- Upright of the welded stand under an outdoor high-voltage switch; six per stand, 1,200 a year.
- Datum: the ground, and the two outer faces of this upright. One lies in the front or rear face of the stand; the other is an end face of the stand on only two of the six.
- At the foot it holds a plate 64 × 64 × 12 mm, which lies inside the corner. The plate's anchor hole is 40 mm from both outer faces.
- At the top it meets the lower edge of the top rail, 944 mm above ground. That edge is 6 mm thick and flush with the outer face.
- Rails 63 mm high join it from two or three directions at ground level and at 480 mm (on two of the uprights also at 150 mm), flush with the outer faces.
- Load: 7 kN down, and 750 N sideways at the top from line pull.
- Outdoors for decades, rain and frost.

Two outer faces that meet at a corner, with rails arriving flush on both, call for an angle section. A square tube would hide the anchor and hold water. I take S235 angle 70 × 70 × 6, sawn square to 944 long. It welds readily and is painted with the stand.

The flange of 70 follows from the foot: 64 of plate plus 6 of wall, so the plate is covered to its edge. Rolled angle has a root radius of about 9, which the program draws. A square corner of the plate would foul it and hold the plate 2.6 mm off both walls, so I ask the plate's designer to cut that corner off by 10 mm. Higher up, the corner of a floor sheet lies 0.5 from both walls. Rounded by 2 it would foul the root too, so I ask its designer to round it by 9, which clears the root and keeps the gap under 1 mm. The wall of 6 matches the rail above, and the two butt together over their full thickness.

Strength is not the limit. The section has 821 mm², so 7 kN gives 9 MPa. Sideways, the 6 mm edge above pushes the top along but hardly clamps it, so 750 N over the 401 free above the rail at 480 bends it with about 301 N m, or some 40 MPa. No holes are needed, because everything is welded on.

The part in CadQuery (millimetres):

```python
"""Leg."""

import cadquery as cq

LEG, RAIL, ANGLE_WALL = 70, 63, 6
ROOT_R = 9  # of rolled angle; the corners of the foot plate and the floor have yet to be cut to clear it
DECK_Z = 1010
ROOF_T = 3
FRAME_TOP = DECK_Z - ROOF_T
LEG_TOP = FRAME_TOP - RAIL

size = LEG
length = LEG_TOP
wall = ANGLE_WALL

result = (
    cq.Workplane("XY")
    .polyline([(0, 0), (size, 0), (size, wall), (wall, wall), (wall, size), (0, size)])
    .close()
    .extrude(length)
    .edges(cq.NearestToPointSelector((wall, wall, length / 2)))
    .fillet(ROOT_R)
)
```
